The rear end of a robot's spring can has a service opening. It needs a lid that keeps chips and coolant mist off the nut inside.

- The opening is 100 mm across, in a flat machined face about 168 mm in diameter.
- Two M6 threads lie opposite each other on a 128 mm circle.
- A moving rod end comes to 4 mm inside the face and no further.
- The lid carries no spring load.
- The can swings beside cable sleeves, so nothing on the outside may catch them.
- It is removed for service with an ordinary hexagon key.
- Sixty a year.

With no load to carry, the lid can be a plain disc, and a smooth outside decides its thickness. An M6 cap screw's head is 6 mm high. At 10 mm the disc swallows the head in a 12 mm counterbore and keeps 4 mm under it to clamp.

The disc is 168 mm across, to match the can's end face, and overlaps the opening by 34 mm all round. Its inner face is flat, so the rod end keeps its 4 mm. A 3 mm chamfer on the outer rim lets a cable sleeve slide off.

Two screws are enough to hold it against the face. The disc is turned from S235, drilled, and painted against the coolant.

The model, in CadQuery:

```python
"""Balancer cover."""

import math
import cadquery as cq


def ring(circle, count, phase=0.5):
    """Spots evenly spaced on a bolt circle."""
    return [polar(circle / 2, 360 * (k + phase) / count) for k in range(count)]


def polar(r, angle):
    return r * math.cos(math.radians(angle)), r * math.sin(math.radians(angle))


CLEARANCE = {3: 3.4, 4: 4.5, 5: 5.5, 6: 6.6, 8: 9, 10: 11, 12: 13.5, 16: 17.5, 20: 22}  # ISO 273 medium
CAP_HEAD = {3: (5.5, 2.5), 4: (7, 3), 5: (8.5, 4), 6: (10, 5), 8: (13, 6), 10: (16, 8), 12: (18, 10), 16: (24, 14), 20: (30, 17)}  # ISO 4762
CAN_COVER = [(0, 0), (168, 0), (168, 10, -3), (0, 10)]
CAN_COVER_BOLTS = {"size": 6, "grip": 4, "spots": ring(128, 2, 0)}

diameter, thickness, corner = CAN_COVER[2]
size, grip = CAN_COVER_BOLTS["size"], CAN_COVER_BOLTS["grip"]

result = (
    cq.Workplane("XY")
    .circle(diameter / 2)
    .extrude(thickness)
    .faces(">Z")
    .edges()
    .chamfer(-corner)
    .faces(">Z")
    .workplane(origin=(0, 0, thickness))
    .pushPoints(CAN_COVER_BOLTS["spots"])
    .cboreHole(CLEARANCE[size], CAP_HEAD[size][0] + 2, thickness - grip)
)
```
